Needed 300 times a year, this part sits on a servo motor's shaft and drives the tool rotation of a robot wrist, with 36 Nm at peak and about 3,000 rpm, in a greased gearbox. From the motor's flange, the 22 mm shaft runs from a shoulder at 6 to its end at 55, with a 6 × 6 × 40 key and an M6 end thread for a screw and a 28 mm washer. Its mate is a module 2 wheel with 48 teeth at 21 to 39, on an axis 85 mm away; the next wheel on that axis is 112 mm over its tips and starts at 45, and the motor goes in through a 92 mm opening with this part fitted.

The mate and the centres give 37 teeth of module 2, 78 mm over the tips, which pass the 92 mm opening.

The teeth sit directly over the shaft, at 20 to 40, so the motor's bearings see a short lever. They overlap the mate by 1 mm at each side. They must end before 45, because at full diameter they would run 10 mm into the next wheel. From 40 a 38 mm hub goes on to 56 and clears that wheel by 10 mm.

The long hub lets the 22 mm bore grip the shaft over its whole length, and the washer clamps on its end face, 1 mm beyond the shaft. One broached keyway runs through.

The tooth force is 36 Nm / 37 mm = 0.97 kN. Hobbed 16MnCr5, case-hardened and ground on the flanks and in the bore, gives the wear life and a true-running mesh.

The part in FreeCAD (millimetres):

```python
"""Twist pinion."""

import math
import FreeCAD as App
import Part
from FreeCAD import Vector


def polar(radius, angle):
    return Vector(radius * math.cos(math.radians(angle)), radius * math.sin(math.radians(angle)), 0)


BACKLASH = 0.04
KEY_WIDTH, KEY_HUB_DEPTH = 6, 2.8
MOTOR_SHAFT, MOTOR_SHAFT_LENGTH = 22, 55
MOTOR_SHOULDER = 6  # a pinion's hub stops this far from the motor's flange
MODULE, TEETH, TEETH_START, TEETH_END = 2, 37, 20, 40
PINION_HUB, PINION_GRIP = 38, MOTOR_SHAFT_LENGTH + 1
EDGE = 0.5


def half_section():
    """The face that a round piece is revolved from."""
    hub, tip, bore = PINION_HUB / 2, MODULE * (TEETH + 2) / 2, MOTOR_SHAFT / 2
    corners = [
        (hub - EDGE, MOTOR_SHOULDER),
        (hub, MOTOR_SHOULDER + EDGE),
        (hub, TEETH_START),
        (tip - EDGE, TEETH_START),
        (tip, TEETH_START + EDGE),
        (tip, TEETH_END - EDGE),
        (tip - EDGE, TEETH_END),
        (hub, TEETH_END),
        (hub, PINION_GRIP - EDGE),
        (hub - EDGE, PINION_GRIP),
        (bore + EDGE, PINION_GRIP),
        (bore, PINION_GRIP - EDGE),
        (bore, MOTOR_SHOULDER + EDGE),
        (bore + EDGE, MOTOR_SHOULDER),
    ]
    points = [Vector(r, 0, z) for r, z in corners]
    return Part.Face(Part.makePolygon(points + points[:1]))


def involute(pitch, angle, gap, radius, side):
    """A point on one flank of a gap about +x, which is so wide on the pitch radius."""
    pressure = math.radians(angle)
    roll = [math.tan(a) - a for a in (math.acos(min(pitch * math.cos(pressure) / radius, 1)), pressure)]
    return polar(radius, side * math.degrees(gap / (2 * pitch) + roll[0] - roll[1]))


def tooth_gap(module, teeth):
    """One gap between 20 degree involute teeth, about +x."""
    pitch = module * teeth / 2
    base, root, top = pitch * math.cos(math.radians(20)), pitch - 1.25 * module, pitch + 1.1 * module
    start = max(base, root)

    def flank(radius, side):
        return involute(pitch, 20, math.pi * module / 2 + BACKLASH, radius, side)

    def spline(side):
        curve = Part.BSplineCurve()
        curve.interpolate([flank(start + (top - start) * share, side) for share in (0, 0.1, 0.3, 0.6, 1)])
        return curve.toShape()

    outer = Vector(top + module, 0, 0)
    edges = [
        spline(-1),
        Part.makeLine(flank(top, -1), outer),
        Part.makeLine(outer, flank(top, 1)),
        spline(1),
    ]
    if start > root:
        edges.append(Part.makeLine(flank(start, 1), flank(root, 1)))
    edges.append(Part.makeLine(flank(root, 1), flank(root, -1)))
    if start > root:
        edges.append(Part.makeLine(flank(root, -1), flank(start, -1)))
    return Part.Face(Part.Wire(edges))


gear = half_section().revolve(Vector(0, 0, 0), Vector(0, 0, 1), 360)

gap = tooth_gap(MODULE, TEETH).extrude(Vector(0, 0, TEETH_END - TEETH_START))
gap.translate(Vector(0, 0, TEETH_START))
gear = gear.cut([gap.rotated(Vector(0, 0, 0), Vector(0, 0, 1), (k + 0.5) * 360 / TEETH) for k in range(TEETH)])

keyway = Part.makeBox(
    MOTOR_SHAFT / 2 + KEY_HUB_DEPTH,
    KEY_WIDTH,
    PINION_GRIP - MOTOR_SHOULDER,
    Vector(0, -KEY_WIDTH / 2, MOTOR_SHOULDER),
)
gear = gear.cut(keyway)

result = gear.removeSplitter()
Part.show(result)
```
